Please design the floor of the low-voltage room in our container substation; we need 120 a year. Datum: x = 0 at the seam with the next room's floor, y = 0 at the front base rail's inner face, z = 0 at the finished floor, level with the rails' tops.

- The rear rail's inner face is at y = 2,238 and the end sill's at x = 3,020. Their edges are rounded to R 10.
- Corner castings fill x above 2,950 where y is below 62 or above 2,176.
- Cross channels, 50 wide, are centred at x = 0, 515, 1,030, 1,545, 2,060 and 2,575. Their height can be set to suit. The next floor shares the first.
- The switchboard's M10 bolts stand at x = 140, 1,140 and 1,980, each at y = 1,590 and 2,010. They screw into tapped bars welded under the floor.
- Four cables, in 63 mm seals in the board's base, rise at x = 1,220, 1,400, 1,720 and 1,900, y = 1,750.

A fitter with tools, 2,000 N, may stand anywhere in the aisle. Below is a damp cable trench.

The fitter sets the thickness. Between channels the plate spans 465 clear. A strip as wide as its span, simply supported, sees 2,000 × 465 / 4 = 232,500 N mm. At 4 mm its section modulus is 1,240 mm³, so the stress is 188 MPa, under the 235 of S235. At 3 mm it would be 333 MPa.

The plate is laser cut in one piece and painted with the shell. It reaches 2 mm over the rounded edges of rails and sill. There an R 10 corner has dropped 10 − √(10² − 8²) = 4 mm, so the plate lies flush and leaves a groove for the weld. At the seam it takes half of the shared channel. Two corners are notched for the castings.

The six bolt holes are 11. Each pair of cables gets one opening, 320 × 160 with R 20 corners, between two channels. The seals in the board's base do the closing.

The model, in build123d:

```python
"""LV floor, drawn from the container's outer corner: the brief's datum lies at x = 2930, y = 100, z = 0."""

from build123d import *

RIGHT = (1, 0, 0)
BACK = (0, 1, 0)
UP = (0, 0, 1)
DOWN = (0, 0, -1)
CUT = Mode.SUBTRACT


def row(count, pitch, middle=0):
    return [middle + (i - (count - 1) / 2) * pitch for i in range(count)]


def span(size, middle=0):
    return (middle - size / 2, middle + size / 2)


CLEAR = {6: 6.6, 8: 9, 10: 11, 12: 13.5, 16: 17.5}
LENGTH = 6058
WIDTH = 2438
RAIL = 100
INSET = 8
CORNER_L = 178
CORNER_W = 162
MID_Y = WIDTH / 2
INNER_W = WIDTH - 2 * RAIL
END_X = INSET + RAIL  # inner face of the end frames
FLOOR_T = 4
FLOOR_LAP = 2  # the plates lie on the round corners of rails and sills, and are welded into the groove
LV_WALL_X = 2930
LV_CUBICLE, LV_FRONT = (1000, 700, 2000), 1600
LV_PANEL_XS = row(2, LV_CUBICLE[0], 3990)  # incomer and feeder
LV_ANCHOR_XS, LV_ANCHOR_Y = row(2, 840), 300
LV_BAR_TAPS = [(0, y, 0) for y in row(2, 420)]
LV_ANCHORS = [(x, LV_ANCHOR_Y + tap[1]) for x in LV_ANCHOR_XS for tap in LV_BAR_TAPS]
INCOMER_ANCHORS = LV_ANCHORS[:2]  # its other side is welded to the feeder panel
LV_FLOOR_BOLTS = [(x + u, LV_FRONT + v) for x, anchors in zip(LV_PANEL_XS, (INCOMER_ANCHORS, LV_ANCHORS)) for u, v in anchors]
LV_ENTRY_XS, LV_ENTRY_Y = row(2, 500), 250


def outline(points):
    """A sketch through corners (u, v) or (u, v, radius)."""
    with BuildSketch() as sketch:
        Polygon(*[p[:2] for p in points], align=None)
        for radius in sorted({p[2] for p in points if len(p) > 2}):
            corners = [Vector(p[:2]) for p in points if p[2:] == (radius,)]
            fillet([v for v in sketch.vertices() if any((Vector(v) - c).length < 1e-4 for c in corners)], radius)
    return sketch.sketch


def rect(wide, high, radius=0):
    return outline([(u * wide / 2, v * high / 2, radius)[:3 if radius else 2] for u, v in ((-1, -1), (1, -1), (1, 1), (-1, 1))])


def along(axis, sketch, start, end, mode=Mode.ADD):
    """Extrudes a sketch along "x" (drawn in y, z), "y" (in x, z) or "z" (in x, y)."""
    plane, way = {"x": (Plane.YZ, RIGHT), "y": (Plane.XZ, BACK), "z": (Plane.XY, UP)}[axis]
    extrude(Pos(Vector(way) * min(start, end)) * (plane * sketch), abs(end - start), dir=way, mode=mode)


def block(xs, ys, zs, mode=Mode.ADD):
    with Locations([(min(xs), min(ys), min(zs))]):
        Box(*(abs(b - a) for a, b in (xs, ys, zs)), align=Align.MIN, mode=mode)


def bosses(d, places, way, length, mode=Mode.ADD):
    with Locations([facing(p, way) for p in places]):
        Cylinder(d / 2, length, align=(Align.CENTER, Align.CENTER, Align.MIN), mode=mode)


def holes(d, places, way, depth):
    bosses(d, places, way, depth, CUT)


def facing(at, way):
    """The place at a point, with its z axis along a way."""
    return Plane(origin=at, z_dir=way).location


def floor_plate(start, end):
    """A plate from rail to rail, notched for the corners that it meets."""
    block((start, end), span(INNER_W + 2 * FLOOR_LAP, MID_Y), (-FLOOR_T, 0))
    for x in (0, LENGTH):
        for y in (0, WIDTH):
            block(span(2 * CORNER_L, x), span(2 * CORNER_W, y), (-FLOOR_T, 0), CUT)


with BuildPart() as p:
    floor_plate(LV_WALL_X, LENGTH - END_X + FLOOR_LAP)
    holes(CLEAR[10], [(x, y, 0) for x, y in LV_FLOOR_BOLTS], DOWN, FLOOR_T)
    for x in LV_ENTRY_XS:
        along("z", Pos(LV_PANEL_XS[1] + x, LV_FRONT + LV_ENTRY_Y) * rect(320, 160, 20), -FLOOR_T, 0, CUT)  # feeder cables

result = p.part
```
